A main switch's handle turns 90° clockwise in this part, outside a control cabinet door hosed to IP65; 50,000 a year. In mm from the door's outer face and the axis: the door has a ø30 hole and four ø4 holes on a 48 square, shared with a lock plate behind, and a 3 thick foam gasket (ø7.6 holes) works at 2; the coupler enters from behind with a ø28 drum, two dogs (8 wide, 39 across, 3 to 14.1, swinging 45° either side of vertical), a sprung ø4 ball in each at radius 15.8, and a ø16 stem (ø18.9 to 15.7) with a 15.5x2 O-ring; a 64 square bezel seats at 10.5, hollow to 16.5, with a ø24.3 hole and two 6x2.5 clips, 24 left and right, barbed 1 outward at 3.8; the lever starts at 22.5. The stops take 8.3 Nm; 300 N passes from door to lock plate.

The handle needs a bearing, two stops and a seal seat on a wet door. At 50,000 a year, one injection moulding in PA6-GF30 gives all three and cannot rust.

Two quarter-turn pockets stop the dogs. At a mean lever of 16.3 mm each dog presses with 8300/(2 x 16.3) ≈ 255 N, on a 2 mm wall tied to floor and roof. Dimples in the roof catch the balls at OFF and ON.

The O-ring's seat is 19.2 mm across, so the gap of (19.2 − 16)/2 = 1.6 mm squeezes the 2 mm cord by a fifth. It opens backward through a 20° lead-in, so the ring enters with the coupler.

Four 2 mm feet stand on the door and set the gasket's squeeze. Screws enter them from behind, 300/4 = 75 N each from the door pull, and their bosses are blind, so no water passes them. Slots with 1 mm ledges hold the bezel's clips.

The model, in CadQuery:

```python
"""Door frame. z runs outward from the back of its plate, so the door's outer face lies at z = -2; y is up."""

from math import cos, radians, sin, tan
import cadquery as cq

DRAFT = 0.5
WALL = 2
PLAY = 0.3
VESTIGE = 0.6  # room for what is left of a moulding's gate
PLATE = 64
PLATE_R = 6
FRAME_D = 8.5
FRAME_FLOOR = 3
BEZEL_D = 9
TOWER_D = 24
FIXING = 48
FIXING_BOSS, FIXING_PILOT, FIXING_DEPTH = 7.2, 2.9, 13  # for 3.5 thread-forming screws
CLIP_X, CLIP_T, CLIP_W, CLIP_BARB, CLIP_Z = 24, 2.5, 6, 1, 2
GASKET_T = 3
SQUEEZE = 1
CUP_D = 28
SHOULDER = 12.1
STEM_D = 16
END_PLAY = 0.1
DOG_L = 39
DOG_W = 8
DOG_ANGLE = 135
INDEX_D, INDEX_R, DIMPLE = 4, 15.8, 0.7
GLAND_D = 19.2
GLAND_L, LEAD_L, LEAD_ANGLE, LEAD_R = 2.7, 1.5, 20, 0.3  # its seat and lead-in, ISO 3601-2
GLAND_Z = SHOULDER + END_PLAY + LEAD_L
LEVER_Z = FRAME_D + BEZEL_D + 3


def both(x, y):
    return [(x, y), (-x, -y)]


def four(x, y):
    return both(x, y) + both(-x, y)


def polar(r, angle):
    return r * cos(radians(angle)), r * sin(radians(angle))


def spread(length, angle):
    """What a width gains over a length when both its sides lean."""
    return 2 * length * tan(radians(angle))


FIXINGS = four(FIXING / 2, FIXING / 2)
INDEXES, INDEX_Z = both(*polar(INDEX_R, DOG_ANGLE)), SHOULDER + END_PLAY + DIMPLE - INDEX_D / 2


def pad(solid, z0, z1, at, ease):
    """Puts a solid that runs from z0 to z1 at each place; ease rounds the edges at z1."""
    if ease:
        solid = solid.faces(">Z" if z1 > z0 else "<Z").edges().fillet(ease)
    places = [cq.Location((x, y, z0)) for x, y in at]
    return cq.Workplane(obj=cq.Compound.makeCompound([solid.val().moved(place) for place in places]))


def block(w, h, z0, z1, at=((0, 0),), r=0, draft=DRAFT, ease=0):
    """A drafted wall or pocket."""
    outline = cq.Sketch().rect(w, h)
    if r:
        outline = outline.vertices().fillet(r)
    solid = cq.Workplane("XY").placeSketch(outline).extrude(z1 - z0, taper=draft)
    return pad(solid, z0, z1, at, ease)


def post(d, z0, z1, at=((0, 0),), draft=DRAFT, ease=0):
    """A drafted boss or hole."""
    length, way = abs(z1 - z0), 1 if z1 > z0 else -1
    end = (d - spread(length, draft)) / 2
    cone = cq.Solid.makeCone(d / 2, end, length, cq.Vector(0, 0, 0), cq.Vector(0, 0, way))
    return pad(cq.Workplane(obj=cone), z0, z1, at, ease)


def sector(r, start, end, z0, z1):
    """A drafted part of a disc, between two angles."""
    wedge = (
        cq.Workplane("XY", origin=(0, 0, z0))
        .polyline([(0, 0), polar(2 * r, start), polar(2 * r, end)])
        .close()
        .extrude(z1 - z0, taper=1)
    )
    return wedge.intersect(post(2 * r, z0, z1, draft=1))


def dog_sweep(wall, z0, z1):
    """The quarter turn that the coupler's dogs may make, with a wall round it"""
    corner = (DOG_L - DOG_W) / 2 - wall
    quarters = post(CUP_D + PLAY + 2 * wall, z0, z1, draft=1)
    for place in both(-corner, corner):
        quarters = quarters.union(block(DOG_L, DOG_L, z0, z1, [place], draft=1))
    quarters = quarters.rotate((0, 0, 0), (0, 0, 1), DOG_ANGLE)
    return quarters.intersect(post(DOG_L + 2 * (PLAY + wall), z0, z1, draft=1))


def level(reach, z):
    """Selects the edges that lie at a height, within a reach of the axis."""
    return cq.selectors.BoxSelector((-reach, -reach, z - 0.1), (reach, reach, z + 0.1), boundingbox=True)


shoulder, top = SHOULDER + END_PLAY, LEVER_Z - PLAY
frame = block(PLATE, PLATE, FRAME_D, 0, r=PLATE_R, draft=1)

# Lip for the bezel, bearing tower with the coupler's stops and the O-ring's seat, ledges for the clips
lip = PLATE - 2 * WALL - PLAY
frame = frame.union(block(lip, lip, FRAME_D, FRAME_D + 1.5, r=PLATE_R - WALL, draft=3))
frame = frame.cut(block(PLATE - 6.6, PLATE - 6.6, FRAME_D + 1.5, FRAME_FLOOR, r=3, ease=0.4))
frame = frame.union(dog_sweep(WALL, FRAME_FLOOR, shoulder + WALL))
frame = frame.edges(level(DOG_L / 2 + PLAY + WALL + 1, FRAME_FLOOR)).fillet(1.2)
frame = frame.union(post(TOWER_D, shoulder, top))
frame = frame.edges(level(TOWER_D / 2 + 1, shoulder + WALL)).fillet(0.5)
frame = frame.cut(dog_sweep(0, 0, shoulder))
for angle in (DOG_ANGLE - 45, DOG_ANGLE + 135):  # clears the coupler's gate vestige
    frame = frame.cut(sector(DOG_L / 2 + PLAY + VESTIGE, angle - 52, angle + 52, 0, FRAME_FLOOR))

bore, mouth, floor = GLAND_D / 2, (GLAND_D + spread(LEAD_L, LEAD_ANGLE)) / 2, GLAND_Z + GLAND_L
gland = (
    cq.Sketch()
    .polygon(
        [(0, 0), (mouth + 1, shoulder), (mouth, shoulder), (bore, GLAND_Z), (bore, floor), (0, floor), (0, 0)]
    )
    .vertices("not (<X or >X)")
    .fillet(LEAD_R)
)
frame = frame.cut(cq.Workplane("XZ").placeSketch(gland).revolve(360, (0, 0, 0), (0, 1, 0)))
frame = frame.cut(post(STEM_D + 0.25, shoulder, top))

# dimples for OFF and ON
dimple = cq.Workplane("XY").sphere(INDEX_D / 2 + 0.03).rotate((0, 0, 0), (1, 0, 0), 90)
frame = frame.cut(pad(dimple, INDEX_Z, INDEX_Z, four(*INDEXES[0]), 0))
frame = frame.cut(block(CLIP_T + 0.4, CLIP_W + PLAY, 0, FRAME_FLOOR, both(CLIP_X - CLIP_BARB, 0), draft=0))
frame = frame.cut(block(CLIP_T + 3, CLIP_W + 2, 0, CLIP_Z, both(CLIP_X, 0)))

# Blind bosses for the door screws; their feet stand on the door and set the gasket's squeeze
frame = frame.union(post(FIXING_BOSS, FRAME_FLOOR, FIXING_DEPTH + 1.2, FIXINGS, ease=0.5))
frame = (
    frame.edges("%CIRCLE")
    .filter(lambda e: abs(e.Center().z - FRAME_FLOOR) < 0.01 and abs(e.radius() - FIXING_BOSS / 2) < 0.01)
    .fillet(0.5)
)
frame = frame.union(post(FIXING_BOSS, 0, SQUEEZE - GASKET_T, FIXINGS))
frame = frame.cut(post(FIXING_PILOT, SQUEEZE - GASKET_T, FIXING_DEPTH, FIXINGS))

result = frame
```
